This is one of two legs that run from the top frame of a folding grill cart down to its foot, crossing the wheel frame on the way. Measure along the leg from the crossing axis.

- Crossing and upper pivot, 268 mm above it: the leg turns on 12 mm sleeves at both.
- Room across: a spacer leaves 10.2 mm inward of the leg's middle plane at the crossing. A lug leaves 10.5 mm outward at the upper pivot.
- Lower end: 525 mm below the crossing, 48 mm outward, pointing 20° outward for a wider stance. A plastic foot plugs in with a spigot 10 mm wide, 35 mm high and 20 mm long. Two 6.3 mm thread-forming screws enter the inner side, 71 and 105 mm from the end.

The leg stands at 52° to the floor, which pushes up with 90 N at 553 mm along the leg. Rain and wet grass are normal. Yearly need: 60,000.

The leg is shallow across and loaded in its own plane, which suits flat-oval tube set on edge: 40 x 20 mm with a 1.5 mm wall, in S235. The floor's 90 N acts 340 mm out from the crossing, so the moment there is 31 N m. With about 1,200 mm³ of section left beside the pivot hole, the stress is 25 MPa.

The top stays straight through both pivots. Below them one bend of 20° at 130 mm radius splays the foot, followed by 118 mm of straight tube for the spigot and screws. The tube's 37 mm high bore takes the spigot.

The sleeve holes are 12.3 mm, and the screws form their threads in 5 mm holes in the inner wall only. Nothing else is fastened to the leg, so it has no further holes, which would only let water into the tube. All holes are clear of the bend. The leg is bent, drilled in a jig and powder-coated.

CAD program (CadQuery, mm):

```python
"""Foot leg."""

from math import cos, radians, sin
import cadquery as cq

BIG_PILOT = 5
TUBE_W, TUBE_H, TUBE_WALL = 20, 40, 1.5
UPPER_ARM = 268
LEG_TOP = 289
SLEEVE_HOLE = 12.3
FLARE_AT, FLARE_R, FLARE, FLARE_RUN = 370, 130, 20, 118
BRIDGE_SCREWS = (13, 47)


def flare(run, out=0):
    """A point beside the leg's splayed end: along it and outward of its middle."""
    c, s = cos(radians(FLARE)), sin(radians(FLARE))
    return FLARE_AT + (FLARE_R - out) * s + run * c, FLARE_R - (FLARE_R - out) * c + run * s


path = (
    cq.Workplane("XY")
    .moveTo(-LEG_TOP, 0)
    .lineTo(FLARE_AT, 0)
    .tangentArcPoint(flare(0), relative=False)
    .lineTo(*flare(FLARE_RUN))
)
leg = (
    cq.Workplane("YZ", origin=(-LEG_TOP, 0, 0))
    .slot2D(TUBE_H, TUBE_W, 90)
    .slot2D(TUBE_H - 2 * TUBE_WALL, TUBE_W - 2 * TUBE_WALL, 90)
    .sweep(path)
)

# Each hole starts 1 mm outside the inner face
inner_face = cq.Workplane("XZ", origin=(0, -TUBE_W / 2 - 1, 0))
sleeve_holes = (
    inner_face.pushPoints([(-UPPER_ARM, 0), (0, 0)])
    .circle(SLEEVE_HOLE / 2)
    .extrude(-(TUBE_W + 6))
)

flare_face = cq.Plane(
    origin=(*flare(0, -TUBE_W / 2), 0),
    xDir=(cos(radians(FLARE)), sin(radians(FLARE)), 0),
    normal=(-sin(radians(FLARE)), cos(radians(FLARE)), 0),
)
bridge_holes = (
    cq.Workplane(flare_face)
    .workplane(offset=-1)
    .pushPoints([(run, 0) for run in BRIDGE_SCREWS])
    .circle(BIG_PILOT / 2)
    .extrude(7)
)

result = leg.cut(sleeve_holes).cut(bridge_holes)
```
